This part hangs a right-angle gearbox under a robot's head plate and lets it shift to tension a toothed belt. Origin: the gearbox's output axis; +y points to the driven spindle.

- Gearbox: top face with a 40 mm pilot, 3 mm high, and four M5 threads, 12 mm deep, on a 52 mm circle at 45°. Its body is 62 mm across.
- The 20 mm output shaft points up through the plate. Its shoulder, 16 mm above the gearbox's face, must stand 6 mm above the plate's underside.
- Plate: flat underside with M6 threads at x ±46, y +4 and −22.
- Travel: 2 mm each way along y, locked from below.
- Load: 20 Nm about the shaft and 0.8 kN of belt pull toward +y.
- The drive weighs about 5.5 kg; its motor reaches 380 mm toward −y.
- One per robot, 100 a year.

The shaft's shoulder settles the thickness: 16 less 6 leaves 10 mm between gearbox and head plate. I mill it from 15 mm 6061 plate, 110 × 64 mm.

The top has to slide flat on the head plate, so the gearbox's M5 screws are countersunk into it. A 40 mm bore, 4 mm deep, takes the pilot from below with 1 mm to spare, and a 24 mm hole passes the shaft with 2 mm all round.

Four slots, 6.8 mm wide with 4 mm between their end centres, give the travel of 2 mm each way. They lie outside the 62 mm gearbox body, so a key reaches the M6 screws from below. Friction holds the setting: at about 9 kN a screw and a coefficient of 0.15, four screws hold 5.4 kN against 0.8 kN of belt pull. At least 4 mm of metal stays between slot and edge.

CAD program (OpenSCAD, mm):

```openscad
// Gearbox mount.

$fn = 180;
eps = 0.01;

PILOT_DEPTH = 4;
ANGLE_PILOT = 40;
ANGLE_SCREWS = circle_of(52, 4, 45);
MOUNT_SLOTS = [for (p = corners(46, 13)) [p.x, p.y - 9]];
SLOT_D = 6.8;
SLOT_TRAVEL = 4;
MOUNT_LENGTH = 110;
MOUNT_WIDTH = 64;
MOUNT = 10;
MOUNT_HOLE = 24;
CORNER_R = 10;
SCREW_D = 5.5;
SCREW_LEAD = 2.95;
PILOT_LEAD = 0.4;

function polar(r, angle) = [r * cos(angle), r * sin(angle)];

function circle_of(d, count, first = 0) =
    [for (k = [0 : count - 1]) polar(d / 2, first + 360 * k / count)];

function corners(x, y) = [[x, y], [-x, y], [-x, -y], [x, -y]];

// A flat-ended hole down from z = 0, with a 45 degree chamfer at the mouth.
module drilled(d, depth, lead) {
    r = d / 2;
    rotate_extrude()
        polygon([
            [0, eps], [r + lead + eps, eps], [r, -lead],
            [r, -depth], [0, -depth]
        ]);
}

module mount_outline() {
    offset(r = CORNER_R)
        square([MOUNT_LENGTH - 2 * CORNER_R, MOUNT_WIDTH - 2 * CORNER_R], center = true);
}

module mount_slots() {
    for (p = MOUNT_SLOTS)
        translate(p)
            hull()
                for (y = [-1, 1] * SLOT_TRAVEL / 2)
                    translate([0, y])
                        circle(d = SLOT_D);
}

difference() {
    linear_extrude(MOUNT)
        mount_outline();

    translate([0, 0, -eps])
        cylinder(h = MOUNT + 2 * eps, d = MOUNT_HOLE);

    translate([0, 0, -eps])
        linear_extrude(MOUNT + 2 * eps)
            mount_slots();

    // gearbox pilot
    mirror([0, 0, 1])
        drilled(ANGLE_PILOT, PILOT_DEPTH, PILOT_LEAD);

    // gearbox screws
    for (p = ANGLE_SCREWS)
        translate([p.x, p.y, MOUNT])
            drilled(SCREW_D, MOUNT + eps, SCREW_LEAD);
}
```
